Three status lamps on a circuit board must show at windows that do not lie in front of them. Design the piece that brings the light across.

- Datum: the lamps' axes, and the front face of a 1 mm steel plate that stands before them.
- Lamps: 3 mm LEDs, one above another at 7.5 pitch, their tips 3 mm behind the datum face.
- The plate has a 3.6 mm hole on each axis.
- Windows: 2.5 mm square, at the same heights, 7 mm to the left. They pass through a bezel wall whose inner face is 4 mm forward of the plate and whose outer face is 5.5 forward.
- The piece is held only between bezel and plate.
- Each lamp shows at its own window.
- Indoor use; 200,000 a year.

The light has to turn twice within 4 mm of depth. I mould all three paths as one piece in clear polycarbonate. Each has a 2.2 mm square stem toward its lamp, a cross arm, and a stem into its window. The corners between them are cut at 45 degrees. Polycarbonate reflects totally beyond about 39 degrees, so these faces work as mirrors without a coating, provided the mould is polished.

The rear stems pass through the plate's holes, where their 3.1 mm diagonal clears 3.6, and end about 0.45 mm before the lamps. The front stems end level with the bezel's face. Both taper by 1 degree for release.

A web 1.5 mm thick joins the three arms, so there is one piece to fit. It is 3.7 deep in the 4 mm gap, and so bezel and plate hold it without a screw.

The model, in CadQuery:

```python
"""Light pipe. Each stem takes a lamp's light round two mirrors of 45 degrees to its window.

x runs to the rear from the plate's front face, y to the left and z up.
The origin lies 91 mm to the right of the lamps' axes and 20.4 mm below the middle lamp.
"""

import cadquery as cq

HEIGHT = 40.8
MID_Z = HEIGHT / 2
BEZEL_T = 5.5
WALL = 1.5
DRAFT = 1
FACE, INNER = -BEZEL_T, WALL - BEZEL_T
PIPE_END = 2.6
LAMP_Y, LAMP_Z, LED_Y, PIPE = 98, [MID_Z + k * 7.5 for k in (-1, 0, 1)], 91, 2.2
PLAY = 0.15

front, back, y0, y1 = INNER + PLAY, INNER + PIPE + 0.6, LED_Y - PIPE / 2, LAMP_Y + PIPE / 2

pipe = cq.Workplane("XY", origin=(INNER / 2, (LED_Y + LAMP_Y) / 2, MID_Z)).box(
    -INNER - 2 * PLAY, WALL, LAMP_Z[-1] - LAMP_Z[0] + 2 * PIPE
)
for z in LAMP_Z:
    mirrors = (
        cq.Workplane("XY", origin=(0, 0, z))
        .polyline([
            (front, y1), (back - PIPE, y1), (back, y1 - PIPE),
            (back, y0), (front + PIPE, y0), (front, y0 + PIPE),
        ])
        .close()
        .extrude(PIPE / 2, both=True)
    )
    window_stem = (
        cq.Workplane("ZY", origin=(front, LAMP_Y, z))
        .rect(PIPE, PIPE)
        .extrude(front - FACE, taper=DRAFT)
    )
    led_stem = (
        cq.Workplane("YZ", origin=(back, LED_Y, z))
        .rect(PIPE, PIPE)
        .extrude(PIPE_END - back, taper=DRAFT)
    )
    pipe = pipe.union(mirrors).union(window_stem).union(led_stem)

result = pipe
```
